This cover closes the top and both long sides of a microwave plasma source. People lift it off by hand to tune the unit, which stays on its bracket. Sizes in mm: x from the outlet end, y from the mid-plane, z from the underside.

- Goes over end and floor flanges 184 wide and 120 high, from x 0 to 235. Finger strips on them need bare metal at a gap of 0.5.
- Six 3 mm T-studs inside it, at x 30, 95 and 160, z 13.5, rest in chassis slots that lean 20 degrees to the rear.
- M3 nuts sit behind the side flanges at x 217, z 107.
- A safety switch's roller at x 88, y -45 must be held down to z 120.5.
- The bracket lies against the underside, z 0.
- Space: 210 wide, 135 high, with 150 free above the unit.
- No seam near 61 long, half a wave at 2.45 GHz, may stay open.
- Room at 5 to 45 C. Yearly need: 150.

Every open edge has to land on a finger strip, so I make the top and both sides from one sheet with two bends. That leaves no seam along the upper corners. The sheet is 1.5 mm 304, laser cut and folded: it takes welded studs, and it needs no paint, which would insulate the strips.

The 0.5 mm gap sets the outside: 184 + 2 x (0.5 + 1.5) = 188 mm wide and 120 + 0.5 + 1.5 = 122 mm high. The top's inner face then lies at 120.5 mm and holds the switch down.

The leaning slots stop the studs from rising straight up. Two M3 screws near the rear, one in each side, block the slide and so lock the whole length. Their holes are countersunk, so the heads lie flush. A lift of 130 mm along the slots rises 130 cos 20 = 122 mm, inside the 150 mm available.

The sides end 1 mm above the underside, clear of the bracket. The rim is broken 0.2 mm on both faces because people handle it.

CAD program (OpenSCAD, mm):

```openscad
// Cover. x runs from the outlet end and z from the underside; the mid-plane lies at y = -39.

$fn = 96;

SINK_HOLE = 4.2;  // countersink for M3, ISO 15065
SINK_D = 6.3;
LENGTH = 235;
WIDTH = 188;
HEIGHT = 122;
FAR = 55;
NEAR = FAR - WIDTH;
MID_Y = FAR - WIDTH / 2;
SHEET = 1.5;
COVER_R = 2;
COVER_FOOT = 1;
SIDE_SCREW_X = LENGTH - 18;
SIDE_SCREW_Z = HEIGHT - 15;
FINE_EDGE = 0.2;

OUTER_R = COVER_R + SHEET;
eps = 0.01;

// Countersunk hole down from z = 0
module countersunk() {
    translate([0, 0, -SHEET - eps])
        cylinder(d = SINK_HOLE, h = SHEET + 2 * eps);
    translate([0, 0, -SINK_D / 2])
        cylinder(r1 = 0, r2 = SINK_D / 2 + eps, h = SINK_D / 2 + eps);
}

// Solid arch from x0 to x1, with radius r about the centres of the bends
module arch(x0, x1, r, foot) {
    translate([x0, 0, 0])
        rotate([90, 0, 90])
            linear_extrude(x1 - x0)
                hull() {
                    for (y = [NEAR + OUTER_R, FAR - OUTER_R])
                        translate([y, HEIGHT - OUTER_R])
                            circle(r);
                    translate([NEAR + OUTER_R - r, foot])
                        square([WIDTH - 2 * OUTER_R + 2 * r, 1]);
                }
}

// Sheet bent to an inside radius, with its end edges chamfered
module folded() {
    below = COVER_FOOT - 2;
    difference() {
        hull() {
            arch(FINE_EDGE, LENGTH - FINE_EDGE, OUTER_R, COVER_FOOT);
            arch(0, LENGTH, OUTER_R - FINE_EDGE, COVER_FOOT);
        }
        arch(-1, LENGTH + 1, COVER_R, below);
        for (end = [0, 1])
            translate([end * LENGTH, 0, 0])
                mirror([end, 0, 0])
                    hull() {
                        arch(-FINE_EDGE - eps, -FINE_EDGE, COVER_R + 2 * FINE_EDGE, below);
                        arch(2 * FINE_EDGE - eps, 2 * FINE_EDGE, COVER_R - FINE_EDGE, below);
                    }
    }
}

// Chamfers around the feet, with their corners cut off
module foot_chamfers() {
    side = FINE_EDGE * sqrt(2);
    for (x = [0, LENGTH])
        translate([x, MID_Y, COVER_FOOT])
            rotate([0, 45, 0])
                cube([side, WIDTH + 2, side], center = true);
    for (y = [NEAR, NEAR + SHEET, FAR - SHEET, FAR]) {
        translate([LENGTH / 2, y, COVER_FOOT])
            rotate([45, 0, 0])
                cube([LENGTH + 2, side, side], center = true);
        for (x = [0, LENGTH])
            translate([x, y, COVER_FOOT - eps])
                cylinder(r1 = 2 * FINE_EDGE + eps, r2 = 0, h = 2 * FINE_EDGE + eps, $fn = 4);
    }
}

// Places on the near wall and on the far one, z outward
module on_walls(x, z) {
    for (s = [-1, 1])
        translate([x, MID_Y + s * WIDTH / 2, z])
            rotate([-90 * s, 0, 0])
                children();
}

module cover() {
    difference() {
        folded();
        foot_chamfers();
        on_walls(SIDE_SCREW_X, SIDE_SCREW_Z)
            countersunk();
    }
}

cover();
```
